This part ties the front of a small drone's camera guard to its base. Take the datum on the base's top face, midway between the guard's two upright plates.

The plates' inner faces are 19 mm apart. Each plate is 2 mm thick and has a 3.2 mm clearance hole 3 mm above the base, for an M3 screw 6 mm long. The base is 3 mm thick, with a 2.2 mm hole at the datum, countersunk underneath for an M2 screw 6 mm long.

When the guard snags, up to 45 N pulls upward, half from each plate, and the base screw holds it. The part must also keep the plates square to the base. A tilting camera leaves 8 mm of free height. The guard comes off for repairs, so the threads must stand repeated use. Outdoor use, dry; 5,000 a year.

Three screws meet in one small piece and are undone again and again, so I want metal threads. Aluminium 6061-T6 square bar, 6 mm across, is sawn to 19.5 mm, faced to 19 mm and black anodised. The flat underside seats on the base and stops the block turning, and half its height puts the end holes at the required 3 mm.

The section leaves 1.5 mm of metal round each M3 thread. The threads are 4.8 mm deep for the 4 mm of screw that passes the plate, and drilled 6.2 mm deep to give the tap room.

The M2 hole runs right through at mid-length and is tapped. The end drillings stop about 1.8 mm short of it. The base screw engages 3 mm, and 45 N over an M2 screw's 2.07 mm² is only 22 MPa.

Each end is faced, drilled and tapped standing in the vise, then the cross hole is made from the top.

The part in build123d (millimetres):

```python
"""Nose block. The origin is the block's centre, 3 mm above the datum on the base's top face; y runs from plate to plate and z up."""

import math
from build123d import *

M2 = 2
M3 = 3
M3_PITCH = 0.5
CAGE_W = 19
BLOCK = 6
BLOCK_R = 0.6
END_THREAD_L, END_DRILL_L, MOUTH = 4.8, 6.2, 0.2  # M3 in both ends of the block


def turned(profile):
    """The solid that a profile of (radius, z) sweeps round z."""
    with BuildPart(mode=Mode.PRIVATE) as solid:
        with BuildSketch(Plane.XZ):
            Polygon(*profile, align=None)
        revolve(axis=Axis.Z)
    return solid.part


def end_holes():
    """The blind M3 holes in both ends of a cross member that lies along y."""
    core = (M3 - M3_PITCH) / 2
    hole = turned([(0, 0), (M3 / 2 + MOUTH, 0), (M3 / 2, -MOUTH), (M3 / 2, -END_THREAD_L), (core, -END_THREAD_L),
                   (core, -END_DRILL_L), (0, -END_DRILL_L - core * math.tan(math.radians(20)))])
    return [Location((0, side * CAGE_W / 2, 0), (-side * 90, 0, 0)) * hole for side in (-1, 1)]


with BuildPart() as block:
    with BuildSketch(Plane.XZ):
        RectangleRounded(BLOCK, BLOCK, BLOCK_R)
    extrude(amount=CAGE_W / 2, both=True)
    add(end_holes(), mode=Mode.SUBTRACT)
    Hole(M2 / 2)  # tapped for the centre screw that holds the cage down

result = block.part
```
